Job: take the drive from a motor's worm in a toy robot's boot, and slip before teeth break when a child pushes the toy along.

Datum: the wheel's mid-plane on its pin; "outer" is toward the clutch dog.
- Worm: acetal, one start, module 0.5, pitch diameter 5, its axis square to the pin and 7.75 away. We need 21:1.
- Pin: steel, 2 mm, plain here. It turns with the dog; the wheel is free on it.
- Dog: acetal, 6.6 across, its face 1.15 to the outer side. It has six radial ridges with 45 degree flanks, 0.45 high, 1.2 wide at the foot, from radius 1.7 to 3.2.
- Spring: 3.2 outside, from a face 5.3 to the inner side. It gives 2.8 N at 4.2 long.

The clutch slips at up to 15 mN m. The case is greased. Yearly need: 200,000.

21 teeth of module 0.5 give a pitch diameter of 10.5, and with the worm's 5 that fills the 7.75 between the axes. The wheel is nylon, so that it runs against acetal on both worm and dog.

The spring's length and the dog's face fix the width at 2.2. At 15 mN m a tooth carries 15 / 5.25 = 2.9 N, or 2.9 / (2.2 x 0.5 x 0.3) = 9 MPa.

Six grooves in the outer face match the dog's ridges, a little longer and deeper, so the load sits on the flanks. Under too much torque they ride up and the wheel slides back against the spring. The bore is 2.2 for that.

The teeth are straight, so the wheel leaves its mould without turning. The worm's lead angle is 5.7 degrees, so they touch at a spot; wear is to be tested. The gate lies on the inner face, 3.5 from the axis, outside the spring's seat. A runner in the parting plane can't reach it there past the teeth, so the mould has three plates.

CAD program (CadQuery, mm):

```python
"""Worm wheel. Loose on its pin; it drives through the grooves in its outer face."""

import math
import cadquery as cq

PIN_D = 2
MODULE = 0.5
BACKLASH = 0.1
Z_WORM_WHEEL = 21
WORM_WHEEL_W, DOG, DOG_RIDGES, DOG_RIDGE = 2.2, (6.6, 1.15, 3.3), 6, (1.2, 0.3, 0.45, 1.7)  # the dog's diameter and faces; a ridge's foot, crest, height and inner end


def gear_outline(teeth, start):
    """Involute teeth of 20 degrees; the first points along +x."""
    pitch = MODULE * teeth / 2
    base, tip, root = pitch * math.cos(math.radians(20)), pitch + MODULE - 0.05, pitch - MODULE * 1.25
    involute = lambda r: math.sqrt(r * r / base / base - 1) - math.acos(base / r)
    half = lambda r: (math.pi / 2 - BACKLASH / MODULE / 2) / teeth + involute(pitch) - involute(max(r, base))
    point = lambda r, angle: (r * math.cos(angle), r * math.sin(angle))
    low = max(base, root + 0.1)
    middle = (low + tip) / 2
    outline = cq.Workplane("XY", origin=(0, 0, start)).moveTo(*point(root, -half(low)))
    for k in range(teeth):
        turn, step = 2 * math.pi * k / teeth, 2 * math.pi / teeth
        outline = (
            outline.lineTo(*point(low, turn - half(low)))
            .threePointArc(point(middle, turn - half(middle)), point(tip, turn - half(tip)))
            .lineTo(*point(tip, turn + half(tip)))
            .threePointArc(point(middle, turn + half(middle)), point(low, turn + half(low)))
            .lineTo(*point(root, turn + half(low)))
        )
        if k < teeth - 1:
            outline = outline.lineTo(*point(root, turn + step - half(low)))
    return outline.close()


def dog_ridges(more=0.0):
    """The clutch's ridges, with flanks of 45 degrees, or the grooves that are that much longer."""
    (d, face, _), (foot, crest, height, inner) = DOG, DOG_RIDGE
    r, tip = inner - more, face - height - more / 4
    ridge = (
        cq.Workplane("YZ", origin=(r, 0, 0))
        .polyline([(-foot / 2, face), (-crest / 2 + more / 4, tip), (crest / 2 - more / 4, tip), (foot / 2, face)])
        .close()
        .extrude(d / 2 - 0.1 - inner + 2 * more)
    )
    return [ridge.rotate((0, 0, 0), (0, 0, 1), 360 * (k + 0.5) / DOG_RIDGES) for k in range(DOG_RIDGES)]


wheel = (
    gear_outline(Z_WORM_WHEEL, -WORM_WHEEL_W / 2)
    .extrude(WORM_WHEEL_W)
    .faces(">Z")
    .workplane(origin=(0, 0, 0))
    .hole(PIN_D + 0.2)
    .edges("%CIRCLE")
    .filter(lambda e: e.IsClosed())
    .chamfer(0.2)
)
for groove in dog_ridges(0.2):
    wheel = wheel.cut(groove)

result = wheel
```
